Design the lower part of a closed battery box on a pupils' robot car; 10,000 a year. Datum: the floor's underside and the box's middle, x lengthwise, in mm.

- Two cells, 18.4 x 68, lie side by side, 20.2 between axes. Pupils lift them out by hand.
- Contacts are 0.4 thick and 11 high: one 31.2 wide, facing the cells at x = -43.5, and two 11 wide at x = 31.7. Springs press each end with 21 N in all.
- A slide switch, 6 x 12 x 6, works through the +x end.
- Two 1.4 leads leave at that end and may be tugged.
- Four M3 threaded posts stand beneath, at x = -21.5 and 16.5, y = ±11.5.
- The lid drops on and slides 3 toward -x. Its tongue, 11.4 wide, catches in the end wall 19 to 20.5 up. Its hook, 1.5 wide, grips a bar from 11 to 13.6 up at x = 32.2 to 33.4.

Cradles, grooves and catches in one piece at this volume mean a moulding, in ABS. The box is 92 x 42 mm, with walls and floor of 1.3 mm.

The long sides stop at 14.3 mm, so the cells stand 5.4 mm proud and fingers can grip them. The end walls go higher: one has the window for the lid's tongue, the other stands inside the lid. The wall behind the wide contact is thickened to 2 mm against the springs. The thickening stops at 14.2 mm, just below the lid's seam and still well above the springs' line at 10.5 mm. Any higher, it would be 39.5 mm wide at the seam, where the lid is 39.4 mm wide inside, and the two would collide by about 0.06 mm a side as the lid slides shut.

Contacts drop into grooved posts. A bulkhead divides the cells from the switch and leads and carries the hook's bar. The space under the bar opens through the floor, so the mould needs no side core there.

The mounting screws lie under the cells, so they are nylon countersunk ones, sunk 0.2 mm below the floor. Pads 0.8 mm deep underneath give their heads room. Two ribs 1.1 mm apart pinch the 1.4 mm leads and take the tugs.

A cell put in backwards still makes contact; with both reversed, the car's electronics get reversed voltage. So plus and minus signs, 5 mm long and sunk 0.3 mm into the floor under each cell's ends, show pupils which way round the cells go: plus at the +x end for the cell at y = 10.1, and at the -x end for the one at y = -10.1. The signs only guide; they don't keep a reversed cell from making contact.

CAD program (CadQuery, mm):

```python
"""Battery box."""

import math
import cadquery as cq

DRAFT = 0.6  # degrees, on moulded walls
SLOPE = math.tan(math.radians(DRAFT))
M3_HOLE = 3.2
BOX_L, BOX_W, BOX_H, BOX_R, BOX_WALL, BOX_SEAM, LID_T = 92, 42, 21.8, 2, 1.3, 14.3, 1.2
BOX_EDGE = 0.6
BOX_AT, BOX_PAD, BOX_SINK = (2.5, 65.5), 0.8, 0.2  # the screws' heads lie below the floor
BOX_SCREW_HEAD = (5.6, 1.65)  # DIN 965 M3, in nylon because it lies under the cells
BOX_POSTS = [(x, BOX_AT[1] + y) for x in (-19, 19) for y in (-11.5, 11.5)]
CELL_L = 68
CELL_Y = 10.1
SPRING_FITTED = 6
PLATE_T = 0.4
PLATE_W = 11
PLATE_Z = 5
DIMPLE_H = 1.2
LINK_W = 2 * CELL_Y + PLATE_W
LINK_WALL = 2  # the end wall is so thick where the cells' springs press on it
LINK_X = LINK_WALL + 0.1 + PLATE_T - BOX_L / 2  # contact faces
PLATE_X = LINK_X + DIMPLE_H + CELL_L + SPRING_FITTED
BULKHEAD = (PLATE_X + PLATE_T + 0.1, PLATE_X + PLATE_T + 1.3)
CATCH_BAR = (11, 13.6)
LATCH_W, LATCH_WINDOW = 12, (BOX_H - 4, BOX_H - LID_T)
SWITCH_Y = 8
SWITCH_Z = 11
SWITCH_BODY = (6, 12, 6)
SWITCH_WINDOW, BLANK_PORT = (6.8, 4.4), (6.6, 3, 0.3)  # beside the switch a port is blanked off
LEAD_EXIT = (-15.5, 4, 3.4)
LEAD_GRIP_X, LEAD_GRIP = (40.5, 42), 1.1  # a slot that pinches the two leads
MARK_X, MARK, MARK_DEPTH = (-35, 25), (5, 1), 0.3  # plus and minus signs in the floor, under the cells' ends


def block(x, y, z):
    """A box between three pairs of limits."""
    return cq.Workplane(origin=(sum(x) / 2, sum(y) / 2, sum(z) / 2)).box(
        abs(x[1] - x[0]), abs(y[1] - y[0]), abs(z[1] - z[0])
    )


def rod(d, z, at, top=None):
    """Upright cylinders between two heights; cones if top is another diameter."""
    places = cq.Workplane(origin=(0, 0, z[0])).pushPoints(at)
    if top is None:
        return places.circle(d / 2).extrude(z[1] - z[0])
    cone = cq.Solid.makeCone(d / 2, top / 2, z[1] - z[0])
    return places.eachpoint(lambda loc: cone.moved(loc))


def wedge(x, y, z, taper=DRAFT):
    """A drafted block: x and y hold at z[0], and it narrows toward z[1]."""
    return (
        cq.Workplane(origin=(sum(x) / 2, sum(y) / 2, z[0]))
        .rect(abs(x[1] - x[0]), abs(y[1] - y[0]))
        .extrude(z[1] - z[0], taper=taper)
    )


def both(v):
    return (-v, v)


def box_section(inset=0.0, floor=0.0, roof=0.0):
    """The box seen from its end: widest at the lid's seam."""
    half = BOX_W / 2 - inset
    low, high = half - (BOX_SEAM - floor) * SLOPE, half - (BOX_H - roof - BOX_SEAM) * SLOPE
    points = [(-low, floor), (low, floor), (half, BOX_SEAM), (high, BOX_H - roof), (-high, BOX_H - roof), (-half, BOX_SEAM)]
    return (
        cq.Sketch()
        .polygon(points + points[:1])
        .vertices("<Y or >Y")
        .fillet(max(BOX_R - inset, 0.6))
        .reset()
    )


def box_holes():
    return [(x - BOX_AT[0], y - BOX_AT[1]) for x, y in BOX_POSTS]


def catch_core():
    """The window under the bar that holds the lid's hook, open through the floor."""
    return wedge((BULKHEAD[0] - 0.8, BULKHEAD[1] + 0.8), both(2.2), (-0.5, CATCH_BAR[0]), 1.5)


end, floor = BOX_L / 2, BOX_WALL
inside = end - BOX_WALL
room = (
    cq.Workplane("YZ", origin=(-end, 0, 0))
    .placeSketch(box_section(BOX_WALL, floor, -5))
    .extrude(BOX_L)
    .union(block(both(end), both(BOX_W), (BOX_SEAM, BOX_H + 5)))
    .intersect(wedge(both(inside + 0.1), both(BOX_W), (BOX_H + 1, 0)))
)

box = (
    cq.Workplane("YZ", origin=(-end, 0, 0))
    .placeSketch(box_section())
    .extrude(BOX_L)
    .cut(block((0, end), both(BOX_W), (BOX_SEAM, BOX_H)))
)
box = box.faces("<X").edges().add(box.faces(">X").edges("not >Z")).fillet(BOX_EDGE)
box = box.union(
    cq.Workplane("YZ", origin=(end - 3, 0, 0))
    .placeSketch(box_section(BOX_WALL + 0.15, floor, LID_T))
    .extrude(3)
)  # this end stands inside the lid
box = box.cut(room)
box = box.union(rod(8, (-BOX_PAD, 0), box_holes(), top=10.5))

# the inside
box = box.union(wedge(BULKHEAD, both(BOX_W / 2 - 0.6), (floor, BOX_SEAM - 0.1)))
box = box.union(wedge((LINK_X + 3, PLATE_X - 3), both(0.65), (floor, 9)))  # between the cells
for face, way, edges in (
    (LINK_X, 1, [(y, s) for y, s in zip(both(LINK_W / 2), both(1))]),
    (PLATE_X, -1, [(y + s * PLATE_W / 2, s) for y in both(CELL_Y) for s in both(1)]),
):
    for y, s in edges:  # a post with a groove for each edge of a contact
        box = box.union(wedge((face - way * 1.2, face + way * 0.9), (y - s * 2, y + s * 1.1), (floor, PLATE_Z + 3)))
        box = box.cut(block((face - way * (PLATE_T + 0.05), face), (y - s * 2.5, y + s * 0.05), (PLATE_Z, PLATE_Z + 3)))
box = box.union(
    wedge((-inside - 0.5, LINK_WALL - end + 0.05), both(BOX_W / 2 - BOX_WALL + 0.2), (floor, BOX_SEAM - 0.1))
)  # clear of the lid's sides
box = box.union(wedge((-inside - 0.5, LINK_X + 0.4), both(LINK_W / 2), (floor, PLATE_Z)))  # the ledge that the link stands on
box = box.cut(catch_core())
box = box.cut(wedge((BULKHEAD[0] - 1, BULKHEAD[1] + 1), both(2.2), (BOX_SEAM, CATCH_BAR[1]), 5))

depth, width, height = SWITCH_BODY
for s in both(1):  # the switch's cradle
    box = box.union(
        wedge(
            (inside - depth, inside + 0.5),
            (SWITCH_Y + s * (width / 2 + 0.02), SWITCH_Y + s * (width / 2 + 1.3)),
            (floor, SWITCH_Z + 1),
        )
    )
    box = box.union(
        wedge(
            (inside - depth, inside + 0.5),
            (SWITCH_Y + s * 2.4, SWITCH_Y + s * 3.6),
            (floor, SWITCH_Z - height / 2),
        )
    )
for s in both(1):
    box = box.union(
        wedge(
            LEAD_GRIP_X,
            (LEAD_EXIT[0] + s * LEAD_GRIP / 2, LEAD_EXIT[0] + s * (LEAD_GRIP / 2 + 2)),
            (floor, LEAD_EXIT[1] + 2.5),
        )
    )
box = box.cut(
    block(
        (inside - 0.5, end),
        [SWITCH_Y + v for v in both(SWITCH_WINDOW[0] / 2)],
        [SWITCH_Z + v for v in both(SWITCH_WINDOW[1] / 2)],
    )
)
box = box.cut(
    cq.Workplane("YZ", origin=(end - BLANK_PORT[2], 0, SWITCH_Z))
    .placeSketch(cq.Sketch().rect(*BLANK_PORT[:2]).vertices().fillet(0.8).reset())
    .extrude(BLANK_PORT[2])
)
box = box.cut(block((-end, -inside + 0.3), both(LATCH_W / 2), LATCH_WINDOW))
box = box.cut(cq.Workplane("YZ", origin=(end - 2, *LEAD_EXIT[:2])).circle(LEAD_EXIT[2] / 2).extrude(4))

box = box.cut(rod(M3_HOLE, (-BOX_PAD, floor), box_holes()))
head_d, head_h = BOX_SCREW_HEAD
seat = floor - BOX_SINK - head_h
box = box.cut(rod(3, (seat, seat + (head_d - 2.8) / 2), box_holes(), top=head_d + 0.2))
box = box.cut(rod(head_d + 0.2, (seat + (head_d - 2.8) / 2, floor), box_holes(), top=head_d + 0.3))
for y, (minus, plus) in zip(both(CELL_Y), (MARK_X[::-1], MARK_X)):  # the two cells lie opposite ways
    for x, along, across in ((minus, *MARK), (plus, *MARK), (plus, *MARK[::-1])):
        box = box.cut(
            block([x + v for v in both(along / 2)], [y + v for v in both(across / 2)], (floor - MARK_DEPTH, floor))
        )

result = box
```
